- Purpose: stiffen the upper skin of a drone's tail panel so that it keeps its shape in flight and in hot sun.
- Skin: 0.4 mm polycarbonate, symmetrical four-digit section, 13% thick, chord 320, constant along the span.
- Datum: leading edge at mid-span.
- A strip inside the nose laps the skin until 16 mm behind the leading edge.
- The rear web's front face is 236 mm behind the leading edge.
- End fittings reach in to 338 mm on both sides of mid-span.
- Ribs, spar and servo frames all stay below the liner; nothing passes through it.
- A 3 mm foam web, 116 mm behind the leading edge, is glued under the liner along its whole length and parts the skin into two narrow panels, which buckle later than one wide one.
- Air load: about 930 Pa. Skin up to 40 K warmer than the spar.
- 120 a year.

Nothing pierces this liner, so it can be a plain rectangle bent to the section: rigid PMI foam of 75 kg/m³, laser-cut and formed warm. PVC foam can be as stiff, but must never go under the laser: it gives off hydrogen chloride. One shape serves both tail panels, because section and chord are constant.

Thickness is 3 mm. With a foam modulus of about 90 MPa, skin and liner together are as stiff as 1.7 mm of solid polycarbonate. The liner itself weighs only some 30 g.

It starts at 7% of the chord, 22 mm back, which clears the nose strip and the tightest curve. It ends at 73%, or 234 mm, just over 2 mm before the web, so the web can be glued directly to the skin. Its length of 675 mm leaves 0.5 mm at each end fitting. A 0.15 mm glue line over the whole face makes skin and foam work as one.

The part in build123d (millimetres):

```python
"""Tail upper liner. The lower one is notched at both ends round the servos' frames."""

import math
from build123d import *

BOND = 0.15  # glue line
WING_SKIN = 0.4
EDGE_GAP = 0.12
WING_FOIL = (0.145, 0.03, WING_SKIN)  # thickness and camber over the chord
LINER, LINER_RUN = {1: 4, -1: 3}, (0.07, 0.94)  # upper and lower; their edges as shares of the chord
SPIGOT = 14
FLAP_CHORD = 66
FRAME_END = 98
CHEEK_Y = 49.5
CHEEK = 2.5
TAIL_CHORD = 320
TAIL_FOIL = (0.13, 0, WING_SKIN)
TAIL_SPAN = 704
TAIL_HINGE_X = FLAP_CHORD - TAIL_CHORD
TAIL_LINER = 3
TAIL_LINER_RUN = (0.07, 0.73)
HORN_Y = 270


def across(y):
    """The side-view plane at y: it draws in x and z, and its normal points to -y."""
    return Plane.XZ.offset(-y)


def both(half):
    return -half, half


def closed(*edges):
    """A face from open edges in order, joined by straight lines."""
    links = [Edge.make_line(a @ 1, b @ 0) for a, b in zip(edges, edges[1:] + edges[:1]) if (a @ 1 - b @ 0).length > 1e-6]
    return Face(Wire([*edges, *links]))


def foil_z(chord, behind, side, foil):
    """Height of the upper (side 1) or lower (-1) face at a distance behind the leading edge."""
    thick, camber, skin = foil
    s = behind / chord
    half = 5 * thick * (0.2969 * math.sqrt(s) - 0.126 * s - 0.3516 * s**2 + 0.2843 * s**3 - 0.1036 * s**4)  # NACA four-digit
    mean = camber * ((0.8 * s - s**2) / 0.16 if s < 0.4 else (0.2 + 0.8 * s - s**2) / 0.36)
    return chord * (mean + side * half) + side * (skin + EDGE_GAP) * s


def foil_slope(chord, behind, side, foil):
    return side * (foil_z(chord, behind + 0.001, side, foil) - foil_z(chord, behind, side, foil)) / 0.001


def inner_point(chord, behind, side, foil, inset):
    """A point of the upper or the lower face, moved inward square to it."""
    slope = foil_slope(chord, behind, side, foil)
    norm = math.hypot(1, slope)
    return -behind - inset * slope / norm, foil_z(chord, behind, side, foil) - side * inset / norm


def liner_size(side, foil):
    """Thickness of a liner of the wing or the tail, and its edges as shares of the chord."""
    return (LINER[side], LINER_RUN) if foil == WING_FOIL else (TAIL_LINER, TAIL_LINER_RUN)


def wing_run(chord, side, inset, start, end, foil=WING_FOIL):
    """A stretch of the wing's or the tail's section, moved inward by inset."""
    steps = [(k / 16) ** 1.5 for k in range(17)]
    return Edge.make_spline([Vector(inner_point(chord, start + (end - start) * step, side, foil, inset)) for step in steps], parameters=steps)


WINDOW_R = 4


def liner_sheet(side, ends, foil=WING_FOIL):
    """A liner without its openings; ends gives y, leading edge and chord of both its ends."""
    def section(y, nose, chord):
        outer, inner = (wing_run(chord, side, WING_SKIN + BOND + depth, *(share * chord for share in run), foil) for depth in (0, thickness))
        return across(y) * Pos(nose, 0) * closed(outer, inner.reversed())

    thickness, run = liner_size(side, foil)
    with BuildPart() as sheet:
        loft([section(*end) for end in ends], ruled=True)
    return sheet.part


TAIL_LINED = TAIL_SPAN / 2 - SPIGOT - 0.5
TAIL_LINER_ENDS = [(y, 0, TAIL_CHORD) for y in both(TAIL_LINED)]
side = 1

with BuildPart() as liner:
    add(liner_sheet(side, TAIL_LINER_ENDS, TAIL_FOIL))
    if side < 0:
        with BuildSketch():
            with Locations(*((TAIL_HINGE_X, y) for y in both(TAIL_SPAN / 2))):
                RectangleRounded(2 * (FRAME_END + WINDOW_R), TAIL_SPAN - 2 * (HORN_Y - CHEEK_Y - CHEEK), WINDOW_R)
        extrude(amount=-40, mode=Mode.SUBTRACT)

result = liner.part
```
